- Central case piece of a waterproof servo, 500 a year. Datum: middle of its lower face, z up.
- Covers at z 0 and 50, each 64 × 33, with M3 screws at (±28.5, ±13) reaching in 4.3. The lower has an octagonal spigot 60.8 × 29.8 × 1.2, corners cut 9.2; the upper takes the same. A seal strip round each sinks in 0.6.
- Motor 28 × 33, to be cooled: x 15.5, face at z 30.8, pilot 10, M2.5 threads at y ±8.5.
- Bearings with tops at z 34.4: 22 × 6 at x −16.5, 910 N; 9 × 2.5 at x 3.5, 50 N, sliding.
- Wheels: radius 10.2, x 3.5, z 34.8–37.8; radius 11.6, x 17.3, z 38.2–41.
- Bridge at z 41.4, 27.4 wide: 2.5 dowels at (−4.4, ±11.4), M2 screws at (9.6, ±11.7).
- Sensor board under z 22.7: M2 screws at (−7.9, ±7.8), reading an 8 mm magnet carrier at x −16.5.

Motor and sensor enter from below and the gears from above, so the body is milled from both ends of a 6061-T6 billet and black anodised.

The 28.2 mm motor bore leaves 2.4 mm of wall. Five grooves, 3 mm wide, let air in round it. Their floor has a radius of 16.1 mm, which keeps 2 mm of metal outside the bore. The M3 holes are drilled 8.5 mm deep from each end and stop about 2 mm short of the grooves.

The motor's 10 mm pilot bore runs right through the deck. It can then be finished from above, in one set-up with both bearing seats and the dowel holes, and that sets the gear centres. The small bearing's seat is 9.01 mm, so it slides; the large one's is 21.99 mm and grips.

A 16.5 mm window under the large bearing lets the magnet face its sensor. The dowel holes are 2.48 mm, tight on the pins.

The part in CadQuery (millimetres):

```python
"""Middle body. Origin in the middle of its lower seam face."""

import math
import cadquery as cq

CASE_L = 64
CASE_W = 33
CASE_R = 3
LOW_SEAM, TOP_SEAM = 17, 67
LEAD_IN = 0.3
SCREW_X = 28.5
SCREW_Y = 13
CASE_THREAD = 3
CASE_TAP_DEPTH, CASE_DRILL_DEPTH = 6.5, 8.5
OUTPUT_X = -16.5
GROOVES, GROOVE_W, GROOVE_PITCH, GROOVE_Z = 5, 3, 6, 28.4
GROOVE_FLOOR_R, GROOVE_RUN_OUT_R = 16.1, 22
SPIGOT_L, SPIGOT_W, SPIGOT_CUT, SPIGOT_R, SPIGOT_H = 60.8, 29.8, 9.2, 5, 1.2
SPIGOT_PLAY, LIP_T = 0.1, 1
REBATE_W, REBATE_H = 1.8, 0.6


class Gear:
    """Involute spur teeth; shift in modules, backlash in mm off the tooth."""

    def __init__(self, module, teeth, shift, backlash):
        self.module = module
        self.teeth = teeth
        self.shift = shift
        self.backlash = backlash

    @property
    def pitch_r(self):
        return self.module * self.teeth / 2

    @property
    def tip_r(self):
        return self.pitch_r + self.module * (1 + self.shift)


def stage(module, pinion, wheel, shift, backlash):
    return Gear(module, pinion, shift, backlash), Gear(module, wheel, -shift, backlash)


MOTOR_PINION, WHEEL_1 = stage(0.3, 13, 67, 0.4, 0.02)
PINION_1, WHEEL_2 = stage(0.4, 12, 57, 0.45, 0.02)
PINION_2, WHEEL_3 = stage(0.6, 11, 35, 0.4, 0.012)
PINION_3, OUTPUT_GEAR = stage(0.8, 17, 33, 0.5, 0.012)
MIDDLE_X = OUTPUT_X + OUTPUT_GEAR.pitch_r + PINION_3.pitch_r
SECOND_X = MIDDLE_X + WHEEL_3.pitch_r + PINION_2.pitch_r
MOTOR_X = MIDDLE_X + WHEEL_1.pitch_r + MOTOR_PINION.pitch_r
B6900, B684 = (10, 22, 6), (4, 9, 2.5)  # the 684 is the open kind, ISO 618/4
SHOULDER = {B6900: 19, B684: 7.5}  # the relief that keeps a seat's floor off the inner ring
RELIEF = 0.3
SEAT_PRESS = 0.01
FLOATING_SEAT_D = B684[1] + 0.01
DECK = TOP_SEAM + SPIGOT_H
WELL_FLOOR = 51.4
END_FLOAT = 0.2
GEAR_ROOM = 0.4  # round the teeth
WHEEL_1_FACE = 3
WHEEL_2_FACE = 2.8
WHEEL_1_Z = WELL_FLOOR + GEAR_ROOM
WHEEL_1_TOP = WHEEL_1_Z + WHEEL_1_FACE
WHEEL_2_Z = WHEEL_1_TOP + GEAR_ROOM
LEDGE = WHEEL_2_Z + WHEEL_2_FACE + GEAR_ROOM
OUTPUT_FOOT, GEAR_1_FOOT = WELL_FLOOR - B6900[2], WELL_FLOOR - B684[2]
OUTPUT_WELL_D, WINDOW_D = 25, 16.5
BRIDGE_FROM = -6.7
BRIDGE_W = 27.4
BRIDGE_R = 2.3
BRIDGE_SCREWS = [(9.6, -11.7), (9.6, 11.7)]
BRIDGE_THREAD = 2
BRIDGE_TAP_DEPTH = 4.5
BRIDGE_DRILL_DEPTH = 6
DOWELS = [(BRIDGE_FROM + BRIDGE_R, s * (BRIDGE_W / 2 - BRIDGE_R)) for s in (-1, 1)]
DOWEL_D = 2.5
DOWEL_TIGHT = DOWEL_D - 0.02
DOWEL_DEPTH = 3.8
MOTOR_FACE = 47.8
MOTOR_BORE = 28.2
MOTOR_PILOT_D = 10
MOTOR_SCREW_Y = 8.5
MOTOR_HOLE = 2.7
MOTOR_CBORE = 5
MOTOR_SEAT = 51.8
BAY_END, BAY_WALL, BAY_R, BAY_TOP = -0.3, 1.8, 6.5, 39.7  # the room beside the motor
ENCODER_HOLES = [(8.6, -7.8), (8.6, 7.8)]  # from the shaft's axis, where a drill's chuck clears the bay's walls
BOARD_THREAD = 2
ENCODER_TAP_DEPTH = 3.8
ENCODER_DRILL_DEPTH = 4.6
CORNERS = [(sx * SCREW_X, sy * SCREW_Y) for sx in (-1, 1) for sy in (-1, 1)]
MOTOR_SCREWS = [(MOTOR_X, s * MOTOR_SCREW_Y) for s in (-1, 1)]
ENCODER_SCREWS = [(OUTPUT_X + x, y) for x, y in ENCODER_HOLES]
WELLS = [(OUTPUT_X, OUTPUT_WELL_D / 2), (MIDDLE_X, WHEEL_1.tip_r + GEAR_ROOM)]
TAP_DRILL = {2: 1.6, 2.5: 2.05, 3: 2.5}


def case_outline():
    return cq.Sketch().rect(CASE_L, CASE_W).vertices().fillet(CASE_R)


def octagon(grow, rounded=True):
    """The spigot's outline, grown all round."""
    a, b, cut = SPIGOT_L / 2 + grow, SPIGOT_W / 2 + grow, SPIGOT_CUT + grow * (2 - math.sqrt(2))
    half = [(a, cut - b), (a, b - cut), (a - cut, b), (cut - a, b)]
    outline = cq.Sketch().polygon([*half, *[(-x, -y) for x, y in half], half[0]])
    return outline.vertices().fillet(SPIGOT_R + grow) if rounded else outline


def pad(outline, z0, z1):
    return cq.Workplane("XY", origin=(0, 0, z0)).placeSketch(outline).extrude(z1 - z0)


def rebate_ring(z0, z1):
    return pad(octagon(REBATE_W, rounded=False), z0, z1).cut(pad(octagon(0), z0, z1))


def round_pockets(circles, z0, z1):
    """Two round pockets in a row, with the cusps between them blunted."""
    (x1, r1), (x2, r2) = circles
    return (
        cq.Workplane("XY", origin=(0, 0, z0))
        .moveTo(x1, 0).circle(r1).extrude(z1 - z0)
        .moveTo(x2, 0).circle(r2).extrude(z1 - z0)
        .edges("|Z").filter(lambda e: abs(e.Center().y) > 1).fillet(1)
    )


def bay_outline():
    a, b = CASE_L / 2 - BAY_WALL, CASE_W / 2 - BAY_WALL
    points = [(BAY_END, -b), (BAY_END, b), (SPIGOT_CUT - a, b), (-a, b - SPIGOT_CUT), (-a, SPIGOT_CUT - b), (SPIGOT_CUT - a, -b)]
    return cq.Sketch().polygon([*points, points[0]]).vertices().fillet(BAY_R)


def run_out_centre():
    """Centre of the arc in which a groove leaves its round floor and meets the side at mid-length."""
    reach, span = GROOVE_FLOOR_R + GROOVE_RUN_OUT_R, math.hypot(MOTOR_X, CASE_W / 2)
    angle = math.atan2(CASE_W / 2, -MOTOR_X) - math.acos((reach ** 2 + span ** 2 - GROOVE_RUN_OUT_R ** 2) / (2 * reach * span))
    return MOTOR_X + reach * math.cos(angle), reach * math.sin(angle)


def groove(z0):
    x, y = run_out_centre()
    share = GROOVE_FLOOR_R / (GROOVE_FLOOR_R + GROOVE_RUN_OUT_R)
    blend_x, blend_y = MOTOR_X + (x - MOTOR_X) * share, y * share
    return (
        cq.Workplane("XY", origin=(0, 0, z0))
        .moveTo(0, CASE_W / 2)
        .lineTo(0, CASE_W)
        .lineTo(CASE_L, CASE_W)
        .lineTo(CASE_L, -CASE_W)
        .lineTo(0, -CASE_W)
        .lineTo(0, -CASE_W / 2)
        .threePointArc((x, GROOVE_RUN_OUT_R - y), (blend_x, -blend_y))
        .threePointArc((MOTOR_X + GROOVE_FLOOR_R, 0), (blend_x, blend_y))
        .threePointArc((x, y - GROOVE_RUN_OUT_R), (0, CASE_W / 2))
        .close()
        .extrude(GROOVE_W)
    )


def seat_d(bearing):
    return bearing[1] - SEAT_PRESS


def turned(places, points):
    """Turned cutters, one at each place, from (diameter, z) points."""
    cutter = (
        cq.Workplane("XZ")
        .polyline([(d / 2, height) for d, height in points])
        .close()
        .revolve(360, (0, 0), (0, 1))
        .val()
    )
    return cq.Workplane("XY").newObject([cutter.moved(cq.Location((x, y, 0))) for x, y in places])


def mouth_rim(d, mouth, way, lead_in):
    return [(d + 2 * lead_in, mouth), (d, mouth + way * lead_in)] if lead_in else [(d, mouth)]


def bore(places, d, mouth, floor, lead_in=0.0):
    """Flat round holes from mouth to floor, with a lead-in."""
    way = math.copysign(1, floor - mouth)
    return turned(places, [(0, mouth), *mouth_rim(d, mouth, way, lead_in), (d, floor), (0, floor)])


def tapped(places, thread, mouth, tap_end, drill_end):
    """Threaded holes that end in a drill's 118 degree point."""
    drill = TAP_DRILL[thread]
    tip = drill_end + math.copysign(drill / 2 / math.tan(math.radians(59)), drill_end - mouth)
    return turned(places, [(0, mouth), (thread, mouth), (thread, tap_end), (drill, tap_end), (drill, drill_end), (0, tip)])


def bearing_seat(x, bearing, mouth, floor, lead_in=LEAD_IN):
    way = math.copysign(1, floor - mouth)
    d, shoulder, relief = seat_d(bearing), SHOULDER[bearing], floor + way * RELIEF
    return turned([(x, 0)], [(0, mouth), *mouth_rim(d, mouth, way, lead_in), (d, floor), (shoulder, floor), (shoulder, relief), (0, relief)])


def z(height):
    return height - LOW_SEAM


top, deck = z(TOP_SEAM), z(DECK)
spigot = pad(octagon(0), top, deck).faces(">Z").edges().chamfer(LEAD_IN)
body = pad(case_outline(), 0, top).union(spigot).cut(rebate_ring(top - REBATE_H, top))
for k in range(GROOVES):
    body = body.cut(groove(z(GROOVE_Z) + k * GROOVE_PITCH))
body = (
    body
    .cut(pad(octagon(REBATE_W, rounded=False), 0, REBATE_H))
    .cut(tapped(CORNERS, CASE_THREAD, 0, CASE_TAP_DEPTH, CASE_DRILL_DEPTH))
    .cut(tapped(CORNERS, CASE_THREAD, top, top - CASE_TAP_DEPTH, top - CASE_DRILL_DEPTH))
)

# From below: the motor's bore and the bay for encoder and wires
step = SPIGOT_H + SPIGOT_PLAY
body = (
    body
    .cut(pad(octagon(SPIGOT_PLAY), 0, step))
    .cut(pad(bay_outline(), 0, z(BAY_TOP)))
    .cut(bore([(MOTOR_X, 0)], MOTOR_BORE, step, z(MOTOR_FACE), LEAD_IN))
    .cut(tapped(ENCODER_SCREWS, BOARD_THREAD, z(BAY_TOP), z(BAY_TOP) + ENCODER_TAP_DEPTH, z(BAY_TOP) + ENCODER_DRILL_DEPTH))
)

# From above: the bridge's ledge, wells for the wheels and the output shaft, seats, the motor's pilot, dowel and screw holes
body = (
    body
    .cut(pad(octagon(-LIP_T), z(LEDGE), deck))
    .cut(bore([(SECOND_X, 0)], 2 * (WHEEL_2.tip_r + GEAR_ROOM), z(LEDGE), z(WHEEL_1_TOP)))
    .cut(round_pockets(WELLS, z(WELL_FLOOR), z(LEDGE)))
    .cut(bearing_seat(OUTPUT_X, B6900, z(WELL_FLOOR), z(OUTPUT_FOOT)))
    .cut(bore([(MIDDLE_X, 0)], FLOATING_SEAT_D, z(WELL_FLOOR), z(GEAR_1_FOOT) - END_FLOAT, LEAD_IN))
    .cut(bore([(MIDDLE_X, 0)], SHOULDER[B684], z(GEAR_1_FOOT), z(GEAR_1_FOOT) - RELIEF))
    .cut(bore([(MOTOR_X, 0)], MOTOR_PILOT_D, z(MOTOR_FACE), z(WHEEL_2_Z), LEAD_IN))  # right through, so that it is bored with the seats
    .cut(bore([(OUTPUT_X, 0)], WINDOW_D, z(OUTPUT_FOOT), z(BAY_TOP)))
    .cut(bore(DOWELS, DOWEL_TIGHT, z(LEDGE), z(LEDGE) - DOWEL_DEPTH, LEAD_IN))
    .cut(tapped(BRIDGE_SCREWS, BRIDGE_THREAD, z(LEDGE), z(LEDGE) - BRIDGE_TAP_DEPTH, z(LEDGE) - BRIDGE_DRILL_DEPTH))
    .cut(bore(MOTOR_SCREWS, MOTOR_CBORE, z(WHEEL_1_TOP), z(MOTOR_SEAT)))
    .cut(bore(MOTOR_SCREWS, MOTOR_HOLE, z(MOTOR_SEAT), z(MOTOR_FACE)))
)

result = body
```
